Loose steel pins, 12 mm across, 12 mm long and 5 g each, must slide down to an operator's fingers from this container. It holds at least 500, which take about 1.1 litres. Two feet carry its floor at 26° to the horizontal. From the middle of the floor's front edge, their M4 screws come up at 40 mm to either side, 40 and 190 mm up the slope. An upright gate stands over that front edge, in guides welded to side faces 150 mm apart. A second bin runs parallel, 80 mm higher measured plumb, and rests on a cover welded between the sides; it brings up to 130 N. Pins are poured in at the high end. Fifty a year.

The second bin leaves 80 x cos 26° = 72 mm square to the floor. With a floor 273 mm long and 148 mm between the sides, there are over 2 litres for pins.

The blank is 1 mm DC01, laser-cut and folded, since a drawn bin would need a die that 50 a year can't repay. The sides fold up to full height and carry the cover. At the front a 72 mm lip rises 13° from the horizontal, so pins collect in the hollow between floor and lip. The back wall is only 20 mm high, which leaves the high end open for filling.

Lip and back wall stop 2 mm short of the sides. That frees the folds, and a 12 mm pin can't pass the gap. Four 5.4 mm holes take press-in M4 nuts, because 1 mm sheet is too thin for a thread.

CAD program (CadQuery, mm):

```python
"""Low bin."""

from math import atan2, cos, radians, sin, tan

import cadquery as cq

BIN_SLOPE = 26
BIN_HALF = 75
BIN_T = 1
LOW_BIN = (80, 273)
LIP_L = 72
LIP_RISE = 13
CHEEK_H = 38
BIN_FOOT_X = 40
BIN_BACK_H = 20  # above this low wall each bin is open at its high end, where it is filled
BIN_SCREW_Y = (40, 190)
CLINCH_D = 5.4


def polar(r, degrees):
    return r * cos(radians(degrees)), r * sin(radians(degrees))


def bin_front(height):
    """The point of a bin's upright front at that height, as y and z on the slope."""
    return polar(height, 90 - BIN_SLOPE)


def bin_body(height, length, screws):
    t, (y, top) = BIN_T, bin_front(height)
    wall_z = 2 * t + 0.5
    tip = polar(LIP_L, 180 - BIN_SLOPE - LIP_RISE)

    # floor with its two side bends
    inner = BIN_HALF - t
    floor = (
        cq.Workplane("XZ")
        .workplane(offset=3 - length)
        .polyline([
            (-BIN_HALF, wall_z), (-BIN_HALF, 0), (BIN_HALF, 0), (BIN_HALF, wall_z),
            (inner, wall_z), (inner, t), (-inner, t), (-inner, wall_z),
        ])
        .close()
        .extrude(length - 6)
    )
    floor = floor.edges("|Y").filter(lambda e: abs(e.Center().z - t) < 1e-4).fillet(t)
    floor = floor.edges("|Y and <Z").fillet(2 * t)

    # side walls with their cheeks
    corner = (tip[0] + 6, tip[1] + 2)
    side = (
        cq.Workplane("YZ")
        .workplane(offset=inner)
        .polyline([
            (-2, wall_z), (length, wall_z), (length, top), (y, top),
            bin_front(CHEEK_H), corner, (tip[0] + 4, tip[1] - 1),
        ])
        .close()
        .extrude(t)
        .edges("|X")
        .edges(cq.selectors.NearestToPointSelector((BIN_HALF - t / 2, *corner)))
        .fillet(1)
    )

    # lip, floor and low back wall
    fold = atan2(tip[1] - t / 2, -tip[0])
    miter = t / 2 * tan(fold / 2)
    dy, dz = t / 2 * sin(fold), t / 2 * cos(fold)
    lip = (
        cq.Workplane("YZ")
        .polyline([
            (tip[0] - dy, tip[1] - dz), (-miter, 0), (length, 0), (length, BIN_BACK_H),
            (length - t, BIN_BACK_H), (length - t, t), (miter, t), (tip[0] + dy, tip[1] + dz),
        ])
        .close()
        .extrude(BIN_HALF - 3, both=True)
    )
    lip = lip.edges("|X").filter(lambda e: abs(e.Center().z - t) < 1e-4).fillet(t)
    lip = lip.edges("|X and <Z").fillet(2 * t)

    holes = cq.Workplane("XY").pushPoints(screws).circle(CLINCH_D / 2).extrude(t)
    return floor.union(side).union(side.mirror("YZ")).union(lip).cut(holes)


result = bin_body(*LOW_BIN, [(x, y) for x in (-BIN_FOOT_X, BIN_FOOT_X) for y in BIN_SCREW_Y])
```
